A drone's control flap consists of a foam wedge between two stiff skins. This is the lower skin, and one design should serve the left and the right flap.

- The wedge's underside is flat. It is 305 mm long along the hinge and rises toward the rear at 9°. It starts 5 mm behind the hinge line, measured level, and the flap's trailing edge is at 41 mm.
- The flap's ends are cut at 21° to its chord.
- A control horn, 2 mm thick, comes through the wedge and ends flush with this skin. Its tab runs from 45 mm along the hinge and 10.5 mm aft to 51 mm along and 25.4 mm aft, measured level.
- The air load on the flap is up to 4 N, and the horn drives it from one place near its inner end.
- The skin is glued on. 800 a year.

The horn holds the flap near one end, so the far end tries to twist away. Skins set apart by the wedge resist that well even when they are very thin, and I use flat carbon-fibre phenolic laminate of 0.3 mm.

The skin lies on a slope, so its flat pattern is longer than the level measure: 36 mm / cos 9° is 36.5 mm of chord. The horn's slot is stretched in the same ratio, or it would miss the slot in the wedge. It is 2.2 mm wide for the 2 mm horn, which leaves room for glue, and the horn is bonded to the skin there as well as to the foam.

The pattern is flat and has no upper or lower side, so the same piece turned over fits the other flap. A 2 mm milling cutter cuts outline and slot in one setting from sheet, with the carbon dust drawn off. A laser would char the resin at the slot's edge, where the horn's glue must hold.

The model, in OpenSCAD:

```openscad
// Elevon lower face.

$fn = 96;
eps = 0.01;

PLAY = 0.2;
HINGE_AT = [209, 490];
HINGE_SWEEP = 21;
ELEVON_TIP_X = 494;
ELEVON_CHORD = 41;
FACE_T = 0.3;
TAPE_T = 0.5;
ELEVON_T = 6.5;
ELEVON_BEVEL = 35;
ELEVON_L = (ELEVON_TIP_X - HINGE_AT.x) / cos(HINGE_SWEEP);
CORE_FRONT = 1;
CORE_REAR = 39;
CORE_EDGE = 0.8;
CORE_HEEL = CORE_FRONT + (ELEVON_T - FACE_T - TAPE_T) * tan(ELEVON_BEVEL);
CORE_SLOPE = atan2(ELEVON_T - FACE_T - CORE_EDGE, CORE_REAR - CORE_HEEL);
HORN_X = 247.5;
HORN_T = 2;
HORN_TAB = [516, 532];

stretch = 1 / cos(CORE_SLOPE);

// A strip along the hinge whose ends run fore and aft.
function raked(y0, y1, stretch = 1) =
    let (rake = tan(HINGE_SWEEP))
    [for (p = [[0, y0], [ELEVON_L, y0], [ELEVON_L, y1], [0, y1]])
        [p.x + p.y * rake, p.y * stretch]];

// The two centres of the slot that takes the horn's tab.
function horn_slot(stretch = 1) =
    [for (y = HORN_TAB)
        let (p = [HORN_X, y] - HINGE_AT)
        [p.x * cos(HINGE_SWEEP) + p.y * sin(HINGE_SWEEP),
         (p.y * cos(HINGE_SWEEP) - p.x * sin(HINGE_SWEEP)) * stretch]];

module slot(ends, width) {
    hull()
        for (p = ends)
            translate(p) circle(d = width);
}

difference() {
    linear_extrude(height = FACE_T)
        polygon(raked(CORE_HEEL, ELEVON_CHORD, stretch));
    translate([0, 0, -eps])
        linear_extrude(height = FACE_T + 2 * eps)
            slot(horn_slot(stretch), HORN_T + PLAY);
}
```
